Control wires of 1 to 2.5 mm² reach a contactor's 230 V coil through two of these, so plan on 1,000,000 a year. The datum is the screw's axis on the clamping face, y toward the wire, z forward.

An M3.5 screw, tightened to 0.8 Nm, draws a clamp 8.4 x 7 mm onto that face. The terminal goes from the front into a plastic pocket 8.3 mm wide and 1.2 mm deep, which ends at y = -3.9 and is open toward the wire. Behind the screw the pocket has a 4.7 mm bore, 4.5 mm deep. A gap 3.4 mm wide leads on to a window from y = -8.8 to -14.8, where the coil's thin lead comes up from behind to be soldered. Neither a pull on the wire nor the screw's torque may shift the terminal. The coil draws 115 VA / 230 V = 0.5 A while closing.

One piece has to hold a screw thread, stay in a plastic pocket and take solder. Brass does all three at 0.5 A, and a progressive die suits a million a year. Tin plating helps the soldering.

The sheet is 1.2 mm thick, to fill the pocket's depth. That is only two turns of thread, so the hole is drawn into a collar that doubles the length to 2.4 mm. At 0.8 Nm the screw pulls with about 0.8 / (0.2 x 0.0035) = 1,140 N, which is 43 MPa over a 3.5 mm cylinder 2.4 mm long.

The collar's 4.7 mm outside also fills the bore behind it and so takes the wire's pull. The pad, 8.2 x 7.6 mm, bears on the pocket's sides against the screw's torque. Four barbs make it 8.7 mm wide in the 8.3 mm pocket. A flat tail, 3 mm wide, passes the gap and ends at y = -11.3, over the window, for soldering the lead.

The model, in CadQuery:

```python
"""Coil terminal. Its flat solder tail ends over the window where the coil's lead comes up."""

import cadquery as cq

EDGE_R, PUNCH_R, BLEND = 0.8, 0.5, 0.3
TOOTH = 0.25
TOOTH_L = 1
M35 = dict(d=3.5, collar=1.2)
SCREW_Y = 35.3
TERMINAL_T = 1.2
TERMINAL_PAD = (8.2, 7.6)
TAIL_W = 3
TAIL_Y = 24


def tapped_collar(strip, screw, thickness):
    """An extruded, tapped hole at the origin of a strip that lies under z = 0."""
    depth = thickness + screw["collar"]
    collar = cq.Workplane("XY").circle((screw["d"] + thickness) / 2).extrude(-depth)
    bore = cq.Workplane("XY").circle(screw["d"] / 2).extrude(-depth)
    return strip.union(collar).cut(bore)


def rounded_plate(corners, thickness):
    """A plate under z = 0 from corners (x, y, radius)."""
    plate = cq.Workplane("XY").polyline([(x, y) for x, y, _ in corners]).close().extrude(-thickness)
    for x, y, r in corners:
        if r:
            plate = plate.edges(cq.selectors.NearestToPointSelector((x, y, -thickness / 2))).fillet(r)
    return plate


def both_halves(corners):
    return corners + [(-x, y, r) for x, y, r in reversed(corners)]


def tooth(x, y, height=TOOTH):
    """Corners of a barb on the edge x, with its steep side toward +y, against the wire's pull."""
    return [(x, y - TOOTH_L, 0), (x + height, y, 0), (x, y + height / 2, 0)]


def terminal_corners():
    x, y = (size / 2 for size in TERMINAL_PAD)
    return both_halves([(TAIL_W / 2, TAIL_Y - SCREW_Y, EDGE_R), (TAIL_W / 2, -y, BLEND), (x, -y, PUNCH_R),
                        *tooth(x, -y / 2), *tooth(x, y / 2 + TOOTH_L), (x, y, PUNCH_R)])


terminal = rounded_plate(terminal_corners(), TERMINAL_T)
terminal = tapped_collar(terminal, M35, TERMINAL_T)

result = terminal
```
